The scrubbing brush at the front of a pool cleaner is a driven core with two equal sleeves, end to end. The sleeve is to be designed.

- Core: octagonal, 36 mm across flats and 274 mm long for both sleeves. It turns at 125 rpm, and the sleeve must not slip on it.
- The core's axis runs 32.2 mm above the pool floor, while the robot travels at 0.19 m/s. The brush wipes backwards.
- The hull comes within 36.4 mm of the axis. Fixed side frames stand 1 mm beyond the core's ends.
- It must loosen algae and sand from tile, concrete and vinyl without scratching, and without lifting a robot that weighs 5 N in water.
- Drag for the whole brush: about 0.5 N m.
- Fitted by hand, without glue; 120,000 a year.

A 5 N robot can't press stiff bristles down, so the sleeve has soft fins, moulded in TPE. There are 14, thinning from 1.55 mm at the root to 0.97 mm at the tip. They reach a radius of 33.4 mm, 1.2 mm past the floor, which bends them back, and they still clear the hull by 3 mm. At 125 rpm their tips move at 0.44 m/s, so they wipe the floor at about 0.25 m/s over the robot's own travel.

The fins lean off the radius, which makes them bend one way. Their tips must trail as the brush turns: on a sleeve put on end for end, the floor would push them upright to a radius of 34.1 mm, 1.9 mm past the floor, and they could lift the robot. The core takes a sleeve either way round, so both end faces have an arrow in the direction of turning, 2 mm high and 0.3 mm deep. It lies over a flat of the bore, where the wall is 2.5 mm thick at the mouth. Turned to the floor, each arrow must point to the robot's tail. That has to be checked on both sleeves before the brush goes in, as the side frames then hide its ends. The fins' end corners are eased by 3 mm.

The bore has eight sides and so takes the torque without glue. It is drafted from both ends and is 0.1 mm undersize at the middle, where it grips the core; the wide mouths make it easy to push on. At 136.5 mm long, two sleeves leave 1 mm of the core free.

CAD program (build123d, mm):

```python
"""Front roller. z is the core's axis, and the origin is the sleeve's middle; seen from +z, it turns clockwise."""

import math
from build123d import *

CUT = Mode.SUBTRACT
COMMON = Mode.INTERSECT


def slope(angle):
    return math.tan(math.radians(angle))


def polar(radius, angle):
    return radius * math.cos(math.radians(angle)), radius * math.sin(math.radians(angle))


TRACK_PITCH = 10
FRONT_TEETH = 40
TRACK_BAND = 3
TREAD_HIGH = 3.5
FRONT_R = FRONT_TEETH * TRACK_PITCH / math.tau
FRONT_X = 152
FRONT_Z = FRONT_R + TRACK_BAND / 2 + TREAD_HIGH
MODULE = 2
RING_TEETH = 56
PINION_TEETH = 13
MESH_R = MODULE * (RING_TEETH - PINION_TEETH) / 2
BRUSH_ANGLE = -58
BRUSH_X, BRUSH_Z, _ = Vector(FRONT_X, FRONT_Z) + polar(MESH_R, BRUSH_ANGLE)
BRUSH_HALF = 137
BRUSH_FINS = 14
FIN_BITE = 1.2  # the soft fins reach this far past the tread, and the floor bends them back
FIN = (1.7, 1, -14, -5.1)  # thickness at root and tip, measured round the axis, and their angles
FIN_EASE = 3  # the fins' corners are eased
ARROW = [(0, -3), (1, -0.5), (0.4, -0.5), (0.4, 3), (-0.4, 3), (-0.4, -0.5), (-1, -0.5)]  # it points the way that the brush turns
ARROW_DEEP = 0.3
CORE_AF = 36


def grown(outline, by):
    """A polygon with each side moved outward."""
    corners = [Vector(*p) for p in outline]
    way = math.copysign(1, sum(a.cross(b).Z for a, b in zip(corners, corners[1:] + corners[:1])))
    normals = [(b - a).cross(Vector(0, 0, way)).normalized() for a, b in zip(corners, corners[1:] + corners[:1])]
    moved = [p + (m + n) * (by / (1 + m.dot(n))) for p, m, n in zip(corners, normals[-1:] + normals, normals)]
    return [(p.X, p.Y) for p in moved]


def level(z):
    return Plane.XY.offset(z)


def prism(plane, outline, depth, draft=0, radius=0):
    """A polygon drawn out from a plane; it narrows by the draft."""
    with BuildPart() as solid:
        for z in (0, depth) if draft else (0,):
            less = abs(z) * slope(draft)
            with BuildSketch(plane.offset(z)) as section:
                with BuildLine():
                    Polyline(*grown(outline, -less), close=True)
                make_face()
                if radius:
                    fillet(section.vertices(), max(radius - less, 0.2))
        if draft:
            loft(ruled=True)
        else:
            extrude(amount=depth, dir=plane.z_dir)
    return solid.part


def turned(*profile):
    """A profile of (radius, z) turned about z."""
    with BuildPart() as solid:
        with BuildSketch(Plane.XZ):
            with BuildLine():
                Polyline(*profile, close=True)
            make_face()
        revolve(axis=Axis.Z)
    return solid.part


def roller(axle_z):
    """Half of a brush: a soft sleeve with thin swept fins, keyed on the core's eight sides."""
    root, reach, half = CORE_AF / 2 + 3.5, axle_z + FIN_BITE, BRUSH_HALF / 2 - 0.25
    thick, thin, start, end = FIN
    foot, tip = math.degrees(thick / 2 / root), math.degrees(thin / 2 / reach)
    outline = []
    for k in range(BRUSH_FINS):
        a = 360 * k / BRUSH_FINS
        outline += [polar(root, a + start - foot), polar(reach, a + end - tip), polar(reach, a + end + tip), polar(root, a + start + foot)]
    bore = [polar((CORE_AF / 2) / math.cos(math.pi / 8), 45 * (k + 0.5)) for k in range(8)]
    with BuildPart() as sleeve:
        add(prism(level(-half), outline, 2 * half))
        add(turned((0, -half), (reach - FIN_EASE, -half), (reach + 1, FIN_EASE + 1 - half), (reach + 1, half - FIN_EASE - 1), (reach - FIN_EASE, half), (0, half)), mode=COMMON)
        add([prism(level(way * half), grown(bore, half * slope(0.55) - 0.05), -way * half, 0.55) for way in (1, -1)], mode=CUT)
        # An arrow in each end face, in the middle of the wall over a flat of the bore
        add([prism(level(way * half), [(root - 1.65 + x, y) for x, y in ARROW], -way * ARROW_DEEP) for way in (1, -1)], mode=CUT)
    return sleeve.part


with BuildPart() as part:
    add(roller(BRUSH_Z))

result = part.part
```
